- Needed: 4,000 a year, as the permanent hinge of a small lever in a violin fine tuner.
- Datum: outer face of the near ear, measuring inward along the pin's axis.
- Near ear: 0 to 0.8 mm, hole 1.75 mm.
- Lever: 2.3 mm thick, in the gap from 0.8 to 3.2 mm, hole 1.80 mm. It swings about 14° and must stay free.
- Far ear: 3.2 to 4.0 mm, hole 1.40 mm.
- The ears are thin titanium and must not be drawn together.
- Load: 95 N across the pin from the lever, shared by the two ears.
- Both ends can be reached at assembly. Hands and sweat touch them afterwards.

An ordinary rivet would squeeze both ears onto the lever. This pin has a shoulder that rests on the far ear's inner face, and its tail is rolled over outside, so it grips that ear alone. The head stands 0.1 mm off the near ear for the same reason.

Stainless steel 304 resists sweat and is ductile enough to roll. The pin is turned from bar and the tail drilled 1.0 mm, which leaves a 0.19 mm wall. The hollow starts only 0.2 mm inside the ear, so the rim turns over, to 1.9 mm across, before the solid part swells.

The shank is 1.73 mm and the tail 1.38 mm, each 0.02 mm under its ear's hole. The lever has 0.07 mm and turns freely. Half the load on the solid tail gives 48 / 1.5 = 32 MPa in shear, which is low for this steel.

CAD program (CadQuery, mm):

```python
"""Pivot pin. As riveted; or, given a stub, before it, with the straight tail so far out of the ear.

Origin under the head, 0.1 mm outside the near ear's outer face; the pin runs inward along -Z.
"""

import cadquery as cq

FRAME_W = 4.0
CHANNEL_W = 2.4
PIN_HEAD_D, PIN_HEAD_H, PIN_EDGE = 2.5, 0.5, 0.1
EAR_HOLE = 1.75
TAIL_HOLE = 1.4
PIN_PLAY, PIN_LEAD = 0.02, 0.05  # in the ears, and the lead-in of the shoulder
PIN_GAP = 0.1  # under the head: the rivet grips the far ear alone and leaves the channel its width
HOLLOW_D, HOLLOW_L = 1.0, 0.2  # the tail is a thin tube from this far inside the ear: it rolls over before the shank can swell
RIVET_D, RIVET_H, RIVET_R = 1.9, 0.2, 0.15  # as rolled over
EAR_T = (FRAME_W - CHANNEL_W) / 2
SHANK_L = PIN_GAP + EAR_T + CHANNEL_W
PIN_D, TAIL_D = EAR_HOLE - PIN_PLAY, TAIL_HOLE - PIN_PLAY

stub = 0

far = -SHANK_L - EAR_T
end = far - (stub or RIVET_H)
roll = [(TAIL_D / 2, end)] if stub else [(RIVET_D / 2, end), (RIVET_D / 2, far), (TAIL_D / 2, far)]
pin = (
    cq.Workplane("XZ")
    .polyline([
        (0, PIN_HEAD_H), (0, far + HOLLOW_L), (HOLLOW_D / 2, far + HOLLOW_L), (HOLLOW_D / 2, end), *roll,
        (TAIL_D / 2, -SHANK_L), (PIN_D / 2 - PIN_LEAD, -SHANK_L), (PIN_D / 2, -SHANK_L + PIN_LEAD),
        (PIN_D / 2, 0), (PIN_HEAD_D / 2, 0),
        (PIN_HEAD_D / 2, PIN_HEAD_H - PIN_EDGE), (PIN_HEAD_D / 2 - PIN_EDGE, PIN_HEAD_H),
    ])
    .close()
    .revolve(360, (0, 0), (0, 1))
)
if not stub:
    pin = pin.faces("<Z").edges().fillet(RIVET_R)

result = pin
```
